A rubber wiper, 26 mm wide, 17 mm high and 2 mm thick, rubs along the flat way of a lathe bed to keep chips from under the saddle, and this part presses it evenly against the saddle's upright end face. Two M3 pan-head screws go through both into the saddle, 12.5 mm above the way and 7 mm either side of the wiper's middle; the face ends 18.5 mm above the way. It lives among oil and swarf, must never scratch the way, and at one end the tailstock may be pushed against it by hand; we need 3,000 a year, two per lathe.

Screws alone would dimple the rubber and let its corners curl, so a backing strip covers its whole width. I laser-cut it from 1 mm DC01, tumble it to take off the burrs, and zinc-plate it against damp swarf.

It is 26 mm wide like the rubber and runs from 1.5 to 17 mm above the way. The 1.5 mm gap at the bottom is the size that matters: it keeps steel off the ground surface and leaves a short rubber lip that can flex but not fold under. The upper corners are rounded to 2 mm. Two 3.4 mm holes leave the screws some play for setting the lip down on the way.

The part is flat, so it lies fully on the rubber, which cushions a push from the tailstock.

The part in CadQuery (millimetres):

```python
"""Flat wiper plate."""

import cadquery as cq

CLEARANCE = {3: 3.4, 4: 4.5, 5: 5.5, 6: 6.6, 8: 9, 10: 11}
WIPER_PLATE_T = 1
WIPER_SCREWS = [(x, 12.5) for x in (-7, 7)]


def wiper(thickness, lift):
    return (
        cq.Workplane("XY")
        .polyline([(-13, lift), (13, lift), (13, 17), (-13, 17)])
        .close()
        .extrude(thickness)
        .edges("|Z and >Y")
        .fillet(2)
        .faces(">Z")
        .workplane(origin=(0, 0, 0))
        .pushPoints(WIPER_SCREWS)
        .hole(CLEARANCE[3])
    )


result = wiper(WIPER_PLATE_T, 1.5)
```
